- Half of a hollow stalk that hangs a spray atomizer under a drone's motor cover.
- Datum: rotor axis z, arm axis at z = 0. This half lies at negative y; the other meets it at y = 0.
- Motor cover: floor from z = -52 to -56.2, with a hexagonal hole 28.1 mm across flats, two flats square to x.
- Atomizer motor: 36 mm across, 26 mm high, axis at x = -58, lower face at z = -251. M3 thread in its side, 13 mm above that face.
- Below that face: a feed piece 44 mm across.
- Inside run a 10 mm hose, the motor's leads and a valve's two thin leads. The hose comes out downward at x = -25 to the valve, whose top is at z = -225. The valve's leads come out beside the hose.
- Other half: clearance holes for 2.9 mm tapping screws at (x, z) = (11.5, -80), (-14, -168) and (-69, -208).
- Knocks from crops; chemicals; sun.
- 40,000 a year.

Hose and leads have to be laid in, and the motor enclosed, so the stalk is a clamshell. Each half draws straight out of its mould. PA6-GF30 takes the knocks.

The tube is 27 mm outside with 2.5 mm walls, which leaves 22 mm for the hose and leads. Beside the middle screw boss it is 14 mm, which the hose still passes, with the leads next to it. One bend of 30 mm radius leads it across to the atomizer.

At the top, a hexagonal neck fits the cover's hole and cannot turn. A collar above the floor and a 35 mm boot below it trap the floor between them, so a knock is spread beyond the neck.

The motor's housing is 44 mm across, flush with the feed piece. Two ribs centre the 36 mm motor, and a small boss meets its side screw. A 16 mm opening lets the hose and the valve's leads out beside it.

Three bosses with 2.4 mm pilot holes receive the screws from the other half.

CAD program (CadQuery, mm):

```python
"""Stalk right."""

from math import atan2, cos, hypot, radians, tan
import cadquery as cq

FRONT, REAR = 1, -1
WALL = 2.5  # thickness of the stalk's wall
HOSE_D = 10
GUARD_Z = (-54, -19, 35, 49)
GUARD_NECK, GUARD_SOLE = {FRONT: 12, REAR: 28}, 1.6
CRANK, CRANK_TURN, STALK_D, BOOT_D, KNEE_Z = 58, 30, 27, 35, -134
ATOMIZER_D = 44
ATOMIZER_TOP = -192
ATOMIZER_FACE = -251
SPINNER_D = 36
VALVE_X = 33


def turned(profile, x=0, z=0):
    """A profile of radius and height, revolved about the vertical through x."""
    return cq.Workplane("XZ", origin=(x, 0, z)).polyline(profile).close().revolve()


STALK_SCREW = 13  # above the motor's face
STALK_TIES = [(11.5, -80), (-14, -168), (-CRANK - 11, -208)]  # x and z of the screws that join the halves
HOSE_X = VALVE_X - CRANK + 1
HOSE_WINDOW = [(4, -204.5), (10, -182.5), (-10, -182.5), (-4, -204.5)]  # y, z; it blunts the rim of the hose's way


def hose_window():
    return (
        cq.Workplane("YZ", origin=(HOSE_X - 10, 0, 0))
        .polyline(HOSE_WINDOW)
        .close()
        .extrude(20)
        .edges("|X and <Z")
        .fillet(5)
        .edges("|X and >Z")
        .fillet(5.5)
    )


def stalk_skin(inset):
    neck, foot, sole = GUARD_NECK[REAR] / 2, GUARD_Z[0], GUARD_Z[0] - GUARD_SOLE
    end_x, end_z = 6 - CRANK, ATOMIZER_TOP - 22
    dx, dz = end_x, end_z - KNEE_Z
    length = hypot(dx, dz)
    run = 30 * tan(atan2(-dx, -dz) / 2)  # from the knee to the ends of its bend
    path = (
        cq.Workplane("XZ")
        .moveTo(0, -90)
        .lineTo(0, KNEE_Z + run)
        .tangentArcPoint((run * dx / length, KNEE_Z + run * dz / length), relative=False)
        .lineTo(end_x, end_z)
    )
    tube = cq.Workplane("XY", origin=(0, 0, -90)).circle(STALK_D / 2 - inset).sweep(path)
    boot = turned([
        (0, foot + 6),
        (neck - 0.5 - inset, foot + 6),
        (neck - 0.5 - inset, sole - 0.7 - inset),
        (BOOT_D / 2 - inset, sole - 1 - inset),
        (BOOT_D / 2 - inset, -94),
        (STALK_D / 2 - 1 - inset, -108),
        (0, -108),
    ])
    atomizer = (
        turned([
            (0, ATOMIZER_TOP - inset),
            (ATOMIZER_D / 2 - inset, ATOMIZER_TOP - 2 - inset),
            (ATOMIZER_D / 2 - inset, ATOMIZER_FACE + 0.5),
            (0, ATOMIZER_FACE + 0.5),
        ], -CRANK)
        .edges("%CIRCLE")
        .edges(">Z")
        .fillet(12 - inset)
    )
    return tube.union(boot).union(atomizer)


def tie_pins(d, length, draft):
    """Pins along the ties' screws, widening by the draft away from the joint."""
    pin = cq.Solid.makeCone(d / 2, d / 2 + length * tan(radians(draft)), length)
    return (
        cq.Workplane("XZ")
        .pushPoints(STALK_TIES)
        .eachpoint(lambda loc: pin.moved(loc), useLocalCoordinates=True, combine=True)
    )


def stalk_bosses():
    return tie_pins(7.6, ATOMIZER_D / 2, 1).intersect(stalk_skin(1))


neck, foot = GUARD_NECK[REAR] / 2, GUARD_Z[0]
collar = turned([(0, foot + 1.9), (neck + 3.5, foot + 2.2), (neck + 3.5, foot + 5), (0, foot + 5.5)])
key = (
    cq.Workplane("XY", origin=(0, 0, foot - GUARD_SOLE - 1.8))
    .polygon(6, 2 * neck / cos(radians(30)))
    .extrude(GUARD_SOLE + 4.8)
    .rotate((0, 0, 0), (0, 0, 1), CRANK_TURN)
)
stalk = stalk_skin(0).union(collar).union(key).cut(stalk_skin(WALL))

for z in (4, 20):  # ribs that centre the motor
    stalk = stalk.union(
        turned([(SPINNER_D / 2, z), (20.5, z - 0.3), (20.5, z + 2.3), (SPINNER_D / 2, z + 2)], -CRANK, ATOMIZER_FACE)
    )
stalk = stalk.union(
    cq.Workplane("XZ", origin=(-CRANK, -SPINNER_D / 2, ATOMIZER_FACE + STALK_SCREW)).circle(7 / 2).extrude(2.5)
)

half = cq.Workplane("XY").box(250, 100, 300, centered=False).translate((-150, -100, -300))
stalk = stalk.intersect(half).union(stalk_bosses())

stalk = stalk.cut(tie_pins(2.4, ATOMIZER_D, 0.6))
stalk = stalk.cut(cq.Workplane("XY", origin=(HOSE_X, 0, -218)).circle((HOSE_D + 6) / 2).extrude(44))
stalk = stalk.cut(hose_window())
stalk = stalk.cut(
    cq.Workplane("XZ", origin=(-CRANK, 0, ATOMIZER_FACE + STALK_SCREW)).circle(3.4 / 2).extrude(ATOMIZER_D)
)

result = stalk
```
